Staff take this closure off a seasoning canister with two fingers, through an opening in the roof above, and drop it back after filling. The canister's round rim is 56 mm across outside and narrows slightly downward. Canisters stand at 62 mm pitch, and the roof's lid leaves 29 mm above their rims. The closure has to keep steam and crumbs out of salt and spices, survive detergent, and stay put by its own weight. With three to a machine, 900 are needed a year.

A loose cap that drops over the rim is quicker to handle than a thread and leaves no groove for powder. At 900 a year a small single mould is worthwhile, and polypropylene stands up to detergent.

The cap is a 2 mm disc with a skirt 12 mm deep and 1.8 mm thick. The skirt starts 0.2 mm clear of the rim and widens downward, which eases both fitting and release from the mould. Its outside is 60.4 mm, so neighbours stay 1.6 mm apart.

A knob about 15 mm thick stands 10 mm over the disc, well under the roof. It is hollow from below, so its wall is also about 2 mm and doesn't sink as it cools. The gate is in the middle, which fills the round shape evenly.

The part in CadQuery (millimetres):

```python
"""Canister lid."""

import cadquery as cq

CANISTER_R = 28

LID = [(0, 10), (5.5, 10), (6, 0), (CANISTER_R + 0.2, 0), (CANISTER_R + 0.4, -12), (CANISTER_R + 2.2, -12), (CANISTER_R + 2, 2), (8, 2), (7.5, 12), (0, 12)]


def make_canister_lid():
    lid = cq.Workplane("XZ").polyline(LID).close().revolve(360, (0, 0), (0, 1))
    # rim, foot of the knob, top of the knob
    for edge_r, fillet_r in [(CANISTER_R + 2, 2.5), (8, 1), (7.5, 2)]:
        lid = lid.edges("%CIRCLE").filter(lambda e: abs(e.radius() - edge_r) < 1e-4).fillet(fillet_r)
    return lid


result = make_canister_lid()
```
